Between each two drums of a counter, something fixed must hold the pinion that links them. Datum: the top of the lower drum's hub, on the spindle's axis.

- Spindle: 2.96 mm, turning. The next hub starts 0.63 higher; both hubs are 4.6 mm across.
- Pinion: axis 5.25 mm behind the spindle, bore 1.5, tip 5.5, length 2.8. It stands on the lower drum's web, 1.5 below the datum, and needs slight end float.
- A finger on that web is 0.6 high and sweeps to within 0.4 mm of the pinion's axis.
- Upper drum: inner teeth down to 14.6 mm diameter, web 2.1 above the datum.
- A fixed 1.5 mm dowel, 7.6 to one side and 9.2 behind, must stop all turning.
- Both drums have a 1 mm hole, 3.6 from the spindle's axis. At assembly a wire through these holes sets the drums to zero. It must pass the part 18 degrees from straight ahead, on the side away from the dowel.
- Walls: 9.2 mm to the sides, 10.4 behind, 9.1 in front.
- Dry running, negligible load; 4,000 a year.

The finger sweeps to within 0.4 mm of the pinion's axis, and the web below turns, so no fixed pin can stand there. The pinion hangs on a stub from above.

The base is a disc 0.6 mm thick and 17.8 across, which fits between the hubs. A 5.9 mm opening lets the pinion through. Over it, a hood with its underside at 1.4 mm carries the stub and leaves the pinion 0.1 of float. The hood is trimmed to between 5.4 and 14.2 mm diameter, clear of the upper drum's hub and teeth, and is open toward the teeth so that the pinion can reach them.

The stub is 1.4 mm across and 2.1 long, and ends 0.2 above the finger. A tail with a 1.6 mm fork stands on the dowel. A 1 mm hole in the disc lets the setting wire through.

Only moulding makes this shape cheaply at 4,000 a year, and PA6 is tough enough for the thin stub. The 3 mm spindle bore is reamed from the stub as datum, which holds the centre distance.

CAD program (CadQuery, mm):

```python
"""Pinion carrier. A disc on the spindle, whose forked tail stands on the dowel. A hood bridges the pinion's opening and carries its stub."""

from math import cos, radians, sin
import cadquery as cq

SPINDLE_Y = -11
BREAK = 0.2
SPINDLE_BORE_D = 3
DOWEL_X, DOWEL_Y = 7.6, -20.2  # the dowel keeps the carrier from turning; its y and the spindle's are measured from the faceplate's rear face
DIGITS = 10
DRUM_D = 17.8
DRUM_WEB = 0.8
DRUM_HUB_D = 4.6
DRUM_HUB_L = 3.8
ALIGN_D = 1
ALIGN_R = 3.6
DIGIT = 360 / DIGITS
WEB_TOP = (DRUM_HUB_L + DRUM_WEB) / 2
CARRY_M = 0.5
DRUM_TEETH = 30
PINION_TEETH = 9
DRUM_TIP_D = 14.6
PINION_D = 5.5
PINION_L = 2.8
CENTRES = CARRY_M * (DRUM_TEETH - PINION_TEETH) / 2
CARRIER_T, PINION_ROOM, PINION_FLOAT, STUB_D, STUB_L = 0.6, 0.2, 0.1, 1.4, 2.1  # the finger passes under the stub
HOOD_WALL, TAIL_W, TAIL_PAST, FORK_W = 0.7, 3, 1, 1.6
HOOD_Z = WEB_TOP + PINION_L + PINION_FLOAT - DRUM_HUB_L


def polar(r, angle):
    return r * cos(radians(angle)), r * sin(radians(angle))


opening_r = PINION_D / 2 + PINION_ROOM
fork_y = DOWEL_Y - SPINDLE_Y
tail = (
    cq.Workplane("XY")
    .center(-DOWEL_X, fork_y - TAIL_PAST + DRUM_D / 4)
    .rect(TAIL_W, DRUM_D / 2)
    .extrude(CARRIER_T)
    .edges("|Z")
    .fillet(BREAK)
)
fork = (
    cq.Workplane("XY")
    .center(-DOWEL_X, fork_y - TAIL_PAST + BREAK)
    .slot2D(2 * TAIL_PAST + FORK_W, FORK_W, 90)
    .extrude(CARRIER_T)
)
# The hood stays clear of the hub and the teeth of the drum above
hood = (
    cq.Workplane("XY")
    .center(0, -CENTRES)
    .circle(opening_r + HOOD_WALL)
    .extrude(HOOD_Z + CARRIER_T)
    .intersect(
        cq.Workplane("XY")
        .circle(DRUM_TIP_D / 2 - PINION_ROOM)
        .circle(DRUM_HUB_D / 2 + 2 * PINION_ROOM)
        .extrude(HOOD_Z + CARRIER_T)
    )
)
opening = cq.Workplane("XY").center(0, -CENTRES).circle(opening_r).extrude(HOOD_Z)
stub = (
    cq.Workplane("XY", origin=(0, -CENTRES, HOOD_Z))
    .circle(STUB_D / 2)
    .extrude(-STUB_L)
    .faces("<Z")
    .edges()
    .chamfer(BREAK)
)
carrier = (
    cq.Workplane("XY")
    .circle(DRUM_D / 2)
    .extrude(CARRIER_T)
    .union(tail)
    .cut(fork)
    .union(hood)
    .cut(opening)
    .union(stub)
)
holes = (
    cq.Workplane("XY")
    .circle(SPINDLE_BORE_D / 2)
    .moveTo(*polar(ALIGN_R, 90 - DIGIT / 2))
    .circle(ALIGN_D / 2)
    .extrude(CARRIER_T)
)

result = carrier.cut(holes)
```
